An indoor robot base needs an upper deck that carries an 80 kg payload over its electronics. Measure from the lower deck's top midway between the axles, x rearwards, in mm. The part stands on that deck at four M4 points, (−160, ±110) and (187, ±110). On top, 45 above the deck, it bears two slotted rails, 20 wide and 328 long, centred at x 28, y ±89, each held by M4 screws at x −75 and 131. The payload presses on the rails with 785 N, its centre between x −60 and 20 and within 50 of the middle. A stop button with a 40 mm head, its top 39 above the deck, stands at (203, 60) and must be easy to slap, so the payload ends at x 180. Hands must reach plugs in the deck at x −22 from the front, and a 2.4 GHz receiver lies at (−68, −65). Wheels turn beyond y ±162. Yearly need: 1,000.

The load arrives on two lines, y ±89, so I put a fold close outside each: the roof is 204 mm wide and its sides start at ±102. They lean outwards 30° from the vertical and end in feet turned inwards, which brings the feet over the screws at ±110. It is one blank of 2 mm 5052-H32, laser-cut, folded and powder-coated.

Both ends stay open, which leaves 43 mm of height for a hand to reach the plugs. A long window in each side lets the radio signal through the metal. The roof ends at x 180, and a 60 mm circle round the stop button cuts into that edge, which keeps the sheet 10 mm clear of the head. The head's top lies 6 mm below the roof's, and the end of one rail overhangs the roof and still comes within 2 mm of the head in plan, so the button's reach must be tried by hand. The roof also has four slots, and each side three short slots and a vent.

The rear feet are only 33 mm long. With the payload at the worst corner of its field I expect a local peak above yield at the end of their bend, so this spot needs a load test.

The part in FreeCAD (millimetres):

```python
"""Hood. The upper deck; z = 0 is the top of its roof. In the side view its front edges fall at 42 degrees, and the ends of its long windows at 45."""

import math
import FreeCAD as App
import Part
from FreeCAD import Vector

WHEELBASE = 298
AXLE_X = WHEELBASE / 2
SHEET = 2
M4_CLEAR = 4.5
CARRIER_SCREW_X = 11
DECK_Z = 114
STOP_X, STOP_Y, PALM_R = 203, 60, 30  # upright on the deck behind the hood, whose roof is cut back for the palm
HOOD_Z, HOOD_HALF, HOOD_LEAN = 159, 102, 30
HOOD_FRONT, HOOD_REAR, HOOD_TAIL = -136, 180, 195
HOOD_EAR = [(189, 2.5), (189, 5), (175, 12), (174, 20)]  # x, drop below the roof
FOOT_ENDS, FOOT_IN = (-122, 162), 103
FOOT_SCREWS = [(-AXLE_X - CARRIER_SCREW_X, 110), (187, 110)]
WINDOW_X, WINDOW_DROP = (-93, 136), (12, 31.5)
GILL_X, GILL_L, GILL_DROP, GILL_H, GILL_PITCH = -135, 27, 13.5, 4.4, 8.2
VENT_AT, VENT_L, VENT_W = (165, 13), 11, 6
ROOF_MID = 22
ROOF_SLOTS = [(102, 104, 8), (69, 76, 6)]  # from the roof's middle, length, width
RAIL_L = 328
RAIL_Y = 89
RAIL_X = HOOD_FRONT + RAIL_L / 2
RAIL_SCREW_X = 103


def cos(a):
    return math.cos(math.radians(a))


def tan(a):
    return math.tan(math.radians(a))


def four(x, y):
    return [(i * x, j * y) for i in (-1, 1) for j in (-1, 1)]


def setback(angle, t=SHEET):
    return 2 * t * tan(angle / 2)


def panel(face, points, rounded=(), r=2, t=SHEET):
    """Gives a flat panel; the corners whose numbers are listed get a radius."""
    corners = [Vector(x, y, -t) for x, y in points]
    plate = Part.Face(Part.makePolygon(corners + corners[:1])).extrude(Vector(0, 0, t))
    if rounded:
        middles = [corners[i] + Vector(0, 0, t / 2) for i in rounded]
        edges = [e for e in plate.Edges if any(e.CenterOfMass.distanceToPoint(m) < 1e-4 for m in middles)]
        plate = plate.makeFillet(r, edges)
    return plate.transformed(face.toMatrix())


def fold(face, a, b, y, angle, t=SHEET):
    """Gives an inward bend on the edge from x = a to b at y, and the next panel's face: x along the edge, y away from the bend."""
    section = Part.Face(Part.makePolygon([Vector(a, y, -t), Vector(b, y, -t), Vector(b, y, 0), Vector(a, y, 0), Vector(a, y, -t)]))
    bend = section.revolve(Vector(0, y, -2 * t), Vector(-1, 0, 0), angle)
    turn = App.Placement(Vector(0, y, 0), App.Rotation(Vector(1, 0, 0), -angle), Vector(0, 0, -2 * t))
    return bend.transformed(face.toMatrix()), face * turn


def slot(face, x, y, length, width, angle, t=SHEET):
    """Gives a cutter for a slot of this overall length, turned by the angle."""
    r, c = width / 2, (length - width) / 2
    outline = Part.Wire([
        Part.LineSegment(Vector(-c, -r, -t), Vector(c, -r, -t)).toShape(),
        Part.Arc(Vector(c, -r, -t), Vector(c + r, 0, -t), Vector(c, r, -t)).toShape(),
        Part.LineSegment(Vector(c, r, -t), Vector(-c, r, -t)).toShape(),
        Part.Arc(Vector(-c, r, -t), Vector(-c - r, 0, -t), Vector(-c, -r, -t)).toShape(),
    ])
    place = face * App.Placement(Vector(x, y, 0), App.Rotation(Vector(0, 0, 1), angle))
    return Part.Face(outline).extrude(Vector(0, 0, t)).transformed(place.toMatrix())


def pierce(z, places, d):
    """Gives cutters for holes through the sheet whose top is at z."""
    return [Part.makeCylinder(d / 2, SHEET, Vector(x, y, z - SHEET)) for x, y in places]


HOOD_SCREWS = [(x, s * y) for x, y in FOOT_SCREWS for s in (-1, 1)]
RAIL_SCREWS = [(RAIL_X + x, y) for x, y in four(RAIL_SCREW_X, RAIL_Y)]

half, height = HOOD_HALF - setback(90 - HOOD_LEAN), HOOD_Z - DECK_Z
down = lambda drop: drop / cos(HOOD_LEAN) - setback(90 - HOOD_LEAN)
low = down(height) - setback(90 + HOOD_LEAN)
toe = HOOD_FRONT - (low + setback(90 - HOOD_LEAN)) * cos(HOOD_LEAN) - SHEET
foot_w = HOOD_HALF + height * tan(HOOD_LEAN) - setback(90 + HOOD_LEAN) - FOOT_IN
top, bottom = WINDOW_DROP

roof = App.Placement()
roof_panel = panel(roof, [(HOOD_FRONT, 0), (HOOD_REAR, 0), (HOOD_REAR, half), (HOOD_FRONT, half)])
side_bend, side = fold(roof, HOOD_FRONT, HOOD_REAR, half, 90 - HOOD_LEAN)
side_panel = panel(side, [(HOOD_FRONT, 0), (HOOD_REAR, 0), *((x, down(drop)) for x, drop in HOOD_EAR), (HOOD_TAIL, low), (toe, low)], (2, 3, 4, 5), 1.5)

openings = [panel(side, [(WINDOW_X[0], down(top)), (WINDOW_X[1], down(top)), (WINDOW_X[1] + bottom - top, down(bottom)), (WINDOW_X[0] - bottom + top, down(bottom))], range(4), 1)]
for k in range(3):
    x, y = GILL_X - k * GILL_PITCH, down(GILL_DROP + k * GILL_PITCH)
    openings.append(panel(side, [(x, y - GILL_H / 2), (x + GILL_L, y - GILL_H / 2), (x + GILL_L, y + GILL_H / 2), (x, y + GILL_H / 2)], range(4), 1))
openings.append(slot(side, VENT_AT[0], down(VENT_AT[1]), VENT_L, VENT_W, 50))
side_panel = side_panel.cut(openings)

parts = [side_bend, side_panel]
for a, b in ((toe, FOOT_ENDS[0]), (FOOT_ENDS[1], HOOD_TAIL)):
    foot_bend, foot = fold(side, a, b, low, 90 + HOOD_LEAN)
    parts += [foot_bend, panel(foot, [(a, 0), (b, 0), (b, foot_w), (a, foot_w)], (2, 3))]
hood = roof_panel.multiFuse(parts).removeSplitter()
hood = hood.fuse(hood.mirror(Vector(0, 0, 0), Vector(0, 1, 0))).removeSplitter()

cutters = pierce(SHEET - height, HOOD_SCREWS, M4_CLEAR)
cutters += pierce(0, RAIL_SCREWS, M4_CLEAR)
cutters += pierce(0, [(STOP_X, STOP_Y)], 2 * PALM_R)
for x, length, width in ROOF_SLOTS:
    cutters += [slot(roof, ROOF_MID + s * x, 0, length, width, 90) for s in (-1, 1)]

result = hood.cut(cutters).removeSplitter()
Part.show(result)
```
